A fork that carries a robot's tilting wrist housing and its gears. Datum: wrist centre, x across, y rearward.

The housing, 50 mm wide and 59 in radius, swings ±120° about x on two 45 × 58 × 7 bearings with seals of that size; peak 90 N·m. Its nose, 56 mm high, reaches 70 mm from x, and carries a 63 mm tool flange 73 to 85 mm out; both must pass the fork over the whole swing. The forearm's face is at y = 146, with M8 clearance holes at (±36, ±41) and 6 mm dowels at (0, ±44).

Two shafts lie along y at x = ±40.5, on 16 × 22 × 16 needle bearings from y = 49.5 and 32 mm ball bearings ending at y = 100. Behind these are 43.5 mm gears, meshing with a pair on the centre line. In front, 21 mm pinions drive 90 mm wheels on x, 46 to 55 mm out. Covers with 95 mm pilots and eight M4 on a 105 mm circle close these.

One oil fill serves all. It must pass a 200 mm round opening. 1,500 a year.

Three gear rooms, a throat and six bearing seats in one compact body call for a casting. It is ductile iron, with cores for throat, ears and gear room, and milled where things fit.

The throat is 52 mm wide, 1 mm clear of the housing on each side. One straight 58 mm bore runs through both ears, cut in one pass, so the tilt bearings line up. Each ear is opened to 95 mm for its wheel and cut deeper in a ring, down to x = 29.8, where the pinion lies.

The rear room is 129 × 59 mm and 46 deep. It leaves about 9 mm of wall at the sides, and the body stays 148 mm wide. Two 6 mm drillings join it to each ear, the lower for oil and the upper for air, so one fill reaches everything. A groove round the rear face takes the O-ring to the forearm.

CAD program (FreeCAD, mm):

```python
"""Wrist fork."""

import math
import FreeCAD as App
import Part
from FreeCAD import Vector


def facing(normal, x_dir):
    z, x = Vector(*normal), Vector(*x_dir)
    turn = App.Rotation(x, z.cross(x), z, "ZXY")
    return lambda x=0, y=0, z=0: App.Placement(Vector(x, y, z), turn)


up, down = facing((0, 0, 1), (1, 0, 0)), facing((0, 0, -1), (1, 0, 0))
left, right = facing((1, 0, 0), (0, 1, 0)), facing((-1, 0, 0), (0, 1, 0))
aft = facing((0, 1, 0), (1, 0, 0))


def offset(plane, distance):
    return plane * App.Placement(Vector(0, 0, distance), App.Rotation())


def normal_of(plane):
    return plane.Rotation.multVec(Vector(0, 0, 1))


def polar(radius, angle):
    return radius * math.cos(math.radians(angle)), radius * math.sin(math.radians(angle))


def spots(plane, points):
    return [App.Placement(plane.multVec(Vector(u, v, 0)), plane.Rotation) for u, v in points]


def circle_of(plane, radius, count, start=0):
    return spots(plane, [polar(radius, start + 360 * k / count) for k in range(count)])


def corners(u, v):
    return [(i * u, j * v) for i, j in ((1, 1), (-1, 1), (-1, -1), (1, -1))]


def bolt_circle(plane, bolts):
    return circle_of(plane, bolts[0], bolts[1], 180 / bolts[1])


def corner_runs(points):
    """Each corner of a closed outline as one point, or three for a radius."""
    runs = []
    for before, here, after in zip([points[-1], *points[:-1]], points, [*points[1:], points[0]]):
        corner = Vector(here[0], here[1], 0)
        if len(here) > 2:
            back = (Vector(before[0], before[1], 0) - corner).normalize()
            on = (Vector(after[0], after[1], 0) - corner).normalize()
            size, half = here[2], back.getAngle(on) / 2
            leg = size / math.tan(half)
            middle = (back + on).normalize() * (size / math.sin(half) - size)
            runs.append([corner + back * leg, corner + middle, corner + on * leg])
        else:
            runs.append([corner])
    return runs


def outline(points, plane):
    runs = [[plane.multVec(p) for p in run] for run in corner_runs(points)]
    edges = []
    for run, following in zip(runs, [*runs[1:], runs[0]]):
        if len(run) == 3:
            edges.append(Part.Arc(*run).toShape())
        if (following[0] - run[-1]).Length > 1e-6:
            edges.append(Part.LineSegment(run[-1], following[0]).toShape())
    return Part.Face(Part.Wire(edges))


def oblong(width, length, radius):
    return [(*p, radius) for p in corners(width / 2, length / 2)]


UPRIGHT = App.Placement(Vector(0, 0, 0), App.Rotation(Vector(1, 0, 0), 90))


def turned(profile, plane):
    return outline(profile, plane * UPRIGHT).revolve(plane.Base, normal_of(plane), 360)


def holes(at, d, depth, thread=0, pitch=0, sink=(), ream=False, point=140):
    """Like holes, one under each plane. thread: tapped so deep; sink: a counterbore (d, height) above the plane."""
    full = thread or (depth if ream else 0)
    # under size and deeper for a reamer, the core size for a tap
    drill, deep = (round(d - 0.2, 1), depth + 1) if ream else (round(d - pitch + 0.001, 1), depth)
    wall = [(0, -deep - drill / 2 / math.tan(math.radians(point / 2))), (drill / 2, -deep)]
    if full:
        wall += [(drill / 2, -full), (d / 2, -full)]
    if sink:
        mouth = [(d / 2, 0), (sink[0] / 2, 0), (sink[0] / 2, sink[1]), (0, sink[1])]
    else:
        mouth = [(d / 2, 0.2), (0, 0.2)]
    return [turned(wall + mouth, plane) for plane in at]


def tapped(at, d, length, pitch=0, sink=(), drilled=0):
    pitch = pitch or COARSE[d]
    return holes(at, d, drilled or length + 2.5 * pitch, length, pitch, sink)


def bore(at, d, depth, over=0, lead=0, island=0):
    """A round recess, from `over` above its plane to `depth` under it. lead: chamfer at the mouth; island: diameter that stays."""
    r, inner = d / 2, island / 2
    mouth = [(r, -lead), (r + lead, 0)] if lead else [(r, over)]
    return [turned([(inner, -depth), (r, -depth), *mouth, (inner, over)], at)]


def pocket(at, width, length, radius, depth, island=()):
    """A milled recess, `depth` under its plane. island: (width, length, radius) that stays."""
    floor, rise = offset(at, -depth), normal_of(at) * depth
    room = outline(oblong(width, length, radius), floor).extrude(rise)
    if island:
        room = room.cut(outline(oblong(*island), floor).extrude(rise))
    return [room]


COARSE = {3: 0.5, 4: 0.7, 5: 0.8, 6: 1, 8: 1.25, 10: 1.5, 12: 1.75, 16: 2}
PLUG_D = 10
PLUG_PITCH = 1
PLUG_THREAD = 10
DOWEL = (6, 16)


def oil_ports(planes, depth, sink=(), thread=PLUG_THREAD):
    return tapped(planes, PLUG_D, thread, PLUG_PITCH, sink, depth)


B61809 = (45, 58, 7)
B3201 = (12, 32, 15.9)
HK1616 = (16, 22, 16, 2, 22, 1)
CUP_FIT = 0.02  # off the bore of a drawn cup's seat, N6
SIDE = 1.5 * 27
FORK_END, FORK_ROOM_Y, FORK_ROOM, FORK_GAP, EAR_FACE, EAR_BOSS, EAR_FLOOR, EAR_ROOM_D = 146, 100, (129, 59, 20), 26, 54, 38, 29.8, 95
EARS = [(0, -EAR_FACE - 4), (56.5, -EAR_FACE - 2), (62.5, -36, 30), (58, -FORK_GAP + 1), (58, FORK_GAP - 1), (62.5, 36, 30), (56.5, EAR_FACE + 2), (0, EAR_FACE + 4)]
FORK_ROWS = [(5, 46, 48), (60, 63, 51), (105, 73, 54), (FORK_END + 5, 74, 56)]  # y, half width, half height
FORK_THROAT = [(-70, -70), (100, -70), (62, -28, 20), (62, 28, 20), (100, 70), (-70, 70)]  # its flanks are milled as far back as its floor
FORK_SCREWS, FORK_DOWELS = corners(36, 41), [(0, 44), (0, -44)]
FORK_RING = (137, 67, 24)
RING_GROOVE = (2.7, 1.55)
EAR_BOLTS = (52.5, 8, 4)
SLEEVE_FLANGE = 2
COVER_RING_SEAT = (EAR_ROOM_D + 2.4, 1.8)
TILT_BORE = bore(right(-EAR_BOSS), B61809[1], 2 * EAR_BOSS + 1, lead=0.5)
FAR_LEAD_IN = bore(left(EAR_BOSS), B61809[1], EAR_BOSS - FORK_GAP + 4, lead=0.5)
RETAINERS = tapped(spots(aft(0, FORK_ROOM_Y), corners(SIDE, 20.5)), 5, 10.5)
FORK_PLUGS = [down(0, 122, -53), up(0, 122, 53)]
OILWAYS = holes(spots(aft(0, FORK_ROOM_Y), corners(32.5, 26)), 6, 66)  # from the gear room to each ear, one below for the oil and one above for the air
FORK_CUTS = [
    [Part.makeBox(160, 7, 124, Vector(-80, FORK_END, -62))],
    pocket(aft(0, FORK_END), *FORK_ROOM, FORK_END - FORK_ROOM_Y),
    holes([aft(s * SIDE, FORK_ROOM_Y) for s in (1, -1)], HK1616[1] - CUP_FIT, 59, ream=True),
    *[bore(aft(s * SIDE, FORK_ROOM_Y), B3201[1], B3201[2] + SLEEVE_FLANGE, lead=0.4) for s in (1, -1)],
    holes([aft(0, FORK_ROOM_Y)], 20, 22),
    tapped(spots(aft(0, FORK_END), FORK_SCREWS), 8, 18),
    holes(spots(aft(0, FORK_END), FORK_DOWELS), DOWEL[0], 8.5, ream=True),
    pocket(aft(0, FORK_END), FORK_RING[0] + RING_GROOVE[0], FORK_RING[1] + RING_GROOVE[0], FORK_RING[2] + RING_GROOVE[0] / 2, RING_GROOVE[1],
           island=(FORK_RING[0] - RING_GROOVE[0], FORK_RING[1] - RING_GROOVE[0], FORK_RING[2] - RING_GROOVE[0] / 2)),
    *[cut for side in (left(), right()) for cut in (
        bore(offset(side, EAR_FACE), 116, 0, 12),
        bore(offset(side, EAR_FACE), EAR_ROOM_D, EAR_FACE - EAR_BOSS),
        bore(offset(side, EAR_FACE), *COVER_RING_SEAT, lead=0.4),
        bore(offset(side, EAR_BOSS), EAR_ROOM_D - 1, EAR_BOSS - EAR_FLOOR, island=65),
        tapped(bolt_circle(offset(side, EAR_FACE), EAR_BOLTS), 4, 8))],
    *[oil_ports([plane], 26, (16, 5)) for plane in FORK_PLUGS],
    tapped([down(s * 20, 108, -52) for s in (1, -1)], 6, 10, sink=(13, 5)),  # two accessory holes
]


def spline_poles(points, first, last):
    """Poles of the cubic spline through the points at parameters 0, 1, 2 and so on, with the derivatives first and last at its ends."""
    start, end = points[0] + first * (1 / 3), points[-1] - last * (1 / 3)
    sums = [p * 12 for p in points[1:-1]]
    sums[0] = sums[0] - start * 3
    sums[-1] = sums[-1] - end * 3
    diagonal = [7.0] + [8.0] * (len(sums) - 2) + [7.0]
    for i in range(1, len(sums)):
        factor = 2 / diagonal[i - 1]
        diagonal[i] -= 2 * factor
        sums[i] = sums[i] - sums[i - 1] * factor
    inner = [sums[-1] * (1 / diagonal[-1])]
    for i in range(len(sums) - 2, -1, -1):
        inner.append((sums[i] - inner[-1] * 2) * (1 / diagonal[i]))
    return [points[0], start, *inner[::-1], end, points[-1]]


def section(y, half, high, slope, power=3):
    """The outline across Y at y. power: 2 an ellipse, 3 full, 6 nearly square. Both halves lean in from the middle by slope, the draft."""
    lean = min(slope * high, 0.6 * half)
    fine = []
    for k in range(401):
        t = k * math.pi / 400
        r = abs(math.sin(t)) ** (2 / power) if 0 < k < 400 else 0
        fine.append(Vector((half - lean * r) * math.copysign(abs(math.cos(t)) ** (2 / power), math.cos(t)), y, high * r))
    run = [0]
    for a, b in zip(fine, fine[1:]):
        run.append(run[-1] + (b - a).Length)
    points, i = [fine[0]], 0
    for k in range(1, 12):
        s = run[-1] * k / 12
        while run[i + 1] <= s:
            i += 1
        points.append(fine[i] + (fine[i + 1] - fine[i]) * ((s - run[i]) / (run[i + 1] - run[i])))
    points.append(fine[-1])
    first, last = [Vector(-lean, 0, way * high).normalize() * (run[-1] / 12) for way in (1, -1)]
    poles = spline_poles(points, first, last)
    edges = []
    for side in (1, -1):
        curve = Part.BSplineCurve()
        curve.buildFromPolesMultsKnots([Vector(side * p.x, y, side * p.z) for p in poles],
                                       [4] + [1] * 11 + [4], [float(k) for k in range(13)], False, 3)
        edges.append(curve.toShape())
    return Part.Wire(edges)


def even(rows, count=20):
    """Rows at even steps, on curves that pass through the given ones and never overshoot them: a loft through uneven sections bulges."""
    steps = [math.hypot(b[0] - a[0], max(abs(v - u) for u, v in zip(a[1:], b[1:]))) for a, b in zip(rows, rows[1:])]
    rates = [[(v - u) / h for u, v in zip(a, b)] for a, b, h in zip(rows, rows[1:], steps)]
    slopes = [rates[0], *([2 * p * q / (p + q) if p * q > 0 else 0 for p, q in zip(a, b)] for a, b in zip(rates, rates[1:])), rates[-1]]
    out = []
    for i in range(count):
        s, k = i * sum(steps) / (count - 1), 0
        while k < len(steps) - 1 and s > steps[k]:
            s, k = s - steps[k], k + 1
        t, h = s / steps[k], steps[k]
        out.append([(1 + 2 * t) * (1 - t) ** 2 * a + t * (1 - t) ** 2 * h * p + t * t * (3 - 2 * t) * b + t * t * (t - 1) * h * q
                    for a, b, p, q in zip(rows[k], rows[k + 1], slopes[k], slopes[k + 1])])
    return out


def body(rows, draft=1.5):
    """A smooth solid along Y through rows (y, half width, half height)."""
    rows = even(rows)
    sections = []
    for k, row in enumerate(rows):
        a, b = rows[max(k - 1, 0)], rows[min(k + 1, len(rows) - 1)]
        steep = min(math.hypot(1, abs(b[1] - a[1]) / (b[0] - a[0])), 4)
        sections.append(section(*row, math.tan(math.radians(draft)) * steep))
    return Part.makeLoft(sections, True, False, False, 8)


def fork_throat():
    return outline(FORK_THROAT, left(-FORK_GAP)).extrude(Vector(2 * FORK_GAP, 0, 0))


def fork_skin():
    return body(FORK_ROWS).fuse(turned(EARS, left())).removeSplitter()


fork = fork_skin().cut(fork_throat())
for tools in [*FORK_CUTS, TILT_BORE, FAR_LEAD_IN, RETAINERS, OILWAYS]:
    fork = fork.cut(tools)

result = fork.removeSplitter()
Part.show(result)
```
